A laser scanner's hood on a robot vacuum must give way by 2.5 mm when it meets a low rail, and trip a switch. This part, under the deck, carries the hood. Datum: scanner axis at the deck's underside; y rearward.

- Deck: 3 mm thick, with three slots 5.1 wide and 7.3 long in y.
- Hood: three pillars of 6.4 mm, at radius 34.4, one straight behind and two 120° from it. Their feet are 3.1 mm above the datum, with pilots for 2.6 mm screws from below.
- The spinning scanner head has a radius of 28 mm.
- Spring: 6 mm outside, 5.1 inside, along y; its front end at (-34, 22), 3.2 below the deck. It presses with 1 to 2 N.
- Switch lever: tip near (33, 20), 1 to 4.8 mm below the deck.
- At the end of travel the robot may push with 40 N.
- No grease; 100,000 a year.

With only 1 to 2 N from the spring, friction must be low, so the slider is moulded in acetal and runs dry on the deck.

It is a flat ring 1.6 mm thick, 61 mm inside and 74 mm outside, open at the front. A closed ring would come within 30.5 - 2.5 = 28 mm of the axis at full travel and touch the scanner head.

Three pegs of 4.8 mm stand up through the slots: 7.3 - 4.8 gives the 2.5 mm of travel. They meet the pillars' feet 3.2 mm above the ring, so the screws clamp peg to pillar and leave 0.2 mm of play round the 3 mm deck. At the stop each peg takes 13 N over 11.5 mm², about 1.2 MPa.

Two noses reach down 3 mm below the ring. One takes the spring, which rides on a thin rib 12 mm long and cannot buckle; the other presses the switch's lever.

CAD program (build123d, mm):

```python
"""Hood slider. Under the deck; it carries the hood, which a low rail pushes back onto a switch.

The origin is the robot's centre at the floor; the brief's datum lies at (0, -58, 77.6)."""

import math
from build123d import *

DRAFT, DEEP_DRAFT = 1, 0.6
SHELL_WALL = 3
CLEAR = {2.2: 2.5, 2.6: 2.9, 2.9: 3.2}
CEILING = 77.6
DECK = CEILING + SHELL_WALL
SWITCH_TIP_X = 8
LEVER_FREE = 8.5


def step(start, length, angle):
    return start[0] + length * math.cos(math.radians(angle)), start[1] + length * math.sin(math.radians(angle))


SCANNER = (0, -58)
PILLARS = [step(SCANNER, 34.4, angle) for angle in (90, 210, 330)]
SLIDER_PEG_D = 4.8
SLIDER_Z = CEILING - 1.7
HOOD_SPRING, HOOD_SWITCH = (-34, -36, CEILING - 3.2), (41, -29.5)


def outline(*corners):
    """A polygon; a third number rounds that corner."""
    with BuildSketch() as sketch:
        Polygon(*[corner[:2] for corner in corners], align=None)
        for u, v, *radius in corners:
            if radius and radius[0]:
                fillet(sketch.vertices().sort_by_distance((u, v, 0))[0], radius[0])
    return sketch.sketch


def rect(u0, u1, v0, v1, r=0, grow=0):
    u0, u1, v0, v1, r = min(u0, u1) - grow, max(u0, u1) + grow, min(v0, v1) - grow, max(v0, v1) + grow, r and r + grow
    return outline((u0, v0, r), (u1, v0, r), (u1, v1, r), (u0, v1, r))


def discs(d, *centres):
    with BuildSketch() as sketch, Locations(*[centre[:2] for centre in centres] or [(0, 0)]):
        Circle(d / 2)
    return sketch.sketch


def drafted(sketch, start, end, angle=DRAFT, on=Plane.XY):
    """A sketch extruded from one level to another, narrowing by its draft as it goes."""
    base, way, solids = on.offset(start), on.z_dir * math.copysign(1, end - start), []
    for face in sketch.faces():
        with BuildPart() as block:
            extrude(base * face, amount=abs(end - start), dir=way)
            if angle:
                draft([f for f in block.faces() if abs(f.normal_at().dot(way)) < 0.5], Plane(base.origin, z_dir=way), angle)
        solids += block.solids()
    return Part(Compound(solids).wrapped)


def pad(sketch, start, end, angle=DRAFT, on=Plane.XY):
    add(drafted(sketch, start, end, angle, on))


def pocket(sketch, start, end, angle=DRAFT, on=Plane.XY):
    add(drafted(sketch, start, end, angle, on), mode=Mode.SUBTRACT)


x, y, z = HOOD_SPRING
tip_x, face_y, top = HOOD_SWITCH[0] - SWITCH_TIP_X, HOOD_SWITCH[1] - LEVER_FREE - 0.2, CEILING - 0.1
disc = discs(74, SCANNER) & rect(-50, 50, PILLARS[1][1] - 1, 0)
noses = [(x - 4, x + 6, y), (tip_x - 4, tip_x + 4, face_y)]  # for the spring and for the switch's lever
with BuildPart() as slider:
    pad(disc + discs(7, *PILLARS) + [rect(x0, x1, face - 12, face) for x0, x1, face in noses] - discs(61, SCANNER), SLIDER_Z, top, 0)
    pad(Sketch() + [rect(x0, x1, face - 1.8, face) for x0, x1, face in noses], SLIDER_Z, SLIDER_Z - 3, 0)
    pad(rect(x - 0.9, x + 0.9, y - 1, y + 12), z + 2.2, z - 2.2, DEEP_DRAFT)  # the spring rides on this
    pad(discs(SLIDER_PEG_D, *PILLARS), top, DECK + 0.1, DEEP_DRAFT)
    pocket(discs(CLEAR[2.6], *PILLARS), SLIDER_Z, DECK + 1, -DEEP_DRAFT)

result = slider.part
```
